Each wheel runs on a sealed 6204 ball bearing, 47 mm outside and 14 mm wide, and carries an overhead trolley in an aluminium rail. Sixteen run inside the rail with their axles 50 mm above the running face. The cavity is 104 mm high, and the running face extends from 12.5 to 52.5 mm from the rail's centre plane, with the bearing's middle at 28.5 mm. Eight more sit under the rail, axles 50.3 mm below its flat underside, to take uplift; there the bearing's middle is 19 mm from the face of the trolley's beam and 44 mm from the rail's centre plane, and the underside is flat out to 57 mm. The trolley hangs in two such rails: one guides it, and in the other it can stand up to 6 mm off centre. Loads reach 1.7 kN inside and 2.4 kN below, at walking pace, in oily dust. With 24 on a machine, 2,400 are needed a year, and one piece must serve both places.

Acetal runs quietly on anodised aluminium, needs no grease and stands oil. The axle heights set the diameter at 100 mm, which also leaves the lower wheels 0.3 mm clear until the trolley tips.

The width is 34 mm with 1.5 mm chamfers, a 31 mm tread. Inside the rail it runs from 13 to 44 mm, wholly on the running face while the trolley is centred; 6 mm off centre, at least 25.5 mm of it bears. Under the rail the wheel clears the beam by 2 mm. There the tread runs from 28.5 to 59.5 mm, past the edge of the underside, so 28.5 mm of it bears, and 22.5 mm at worst when the trolley is 6 mm off centre.

Tread and bearing seat are turned in one chucking, so they run true to each other. The seat is 0.08 mm tight on the 47 mm bearing. The bearing snaps past a lip 0.3 mm high and stops on a 2.5 mm shoulder, so the wheel needs no retaining ring of its own. The bearing sits at mid-width, under the load, and the wheel can be fitted either way round.

The model, in build123d:

```python
"""Wheel."""

from build123d import *

B6204 = (47, 14)
WHEEL_R = 50
WHEEL_W = 34
WHEEL_OUT = [(WHEEL_R - 1.5, -WHEEL_W / 2), (WHEEL_R, 1.5 - WHEEL_W / 2), (WHEEL_R, WHEEL_W / 2 - 1.5), (WHEEL_R - 1.5, WHEEL_W / 2)]


def outline(points, plane=Plane.XY):
    """A closed outline; a third number rounds that corner."""
    with BuildSketch(plane) as sketch:
        with BuildLine():
            Polyline([p[:2] for p in points], close=True)
        make_face()
        for x, y, radius in (p for p in points if len(p) == 3):
            fillet(sketch.vertices().sort_by_distance((x, y, 0))[0], radius)
    return sketch.sketch


def half_section(outside, inside=None):
    """The half section of a turned piece, from (radius, height) points that rise."""
    return outline(outside + (inside or [(0, outside[0][1]), (0, outside[-1][1])])[::-1], Plane.XZ)


def bearing_seat(bearing, width):
    """A polymer hub's bore: 0.08 tight on the bearing, which snaps past a lip and stops on a shoulder."""
    r, low = bearing[0] / 2 - 0.04, -bearing[1] / 2
    return [(r - 2.5, -width / 2), (r - 2.5, low), (r, low), (r, -low), (r - 0.3, 0.6 - low), (r - 0.3, 1 - low), (r + 0.3, width / 2)]


with BuildPart() as wheel:
    revolve(half_section(WHEEL_OUT, bearing_seat(B6204, WHEEL_W)), Axis.Z)

result = wheel.part
```
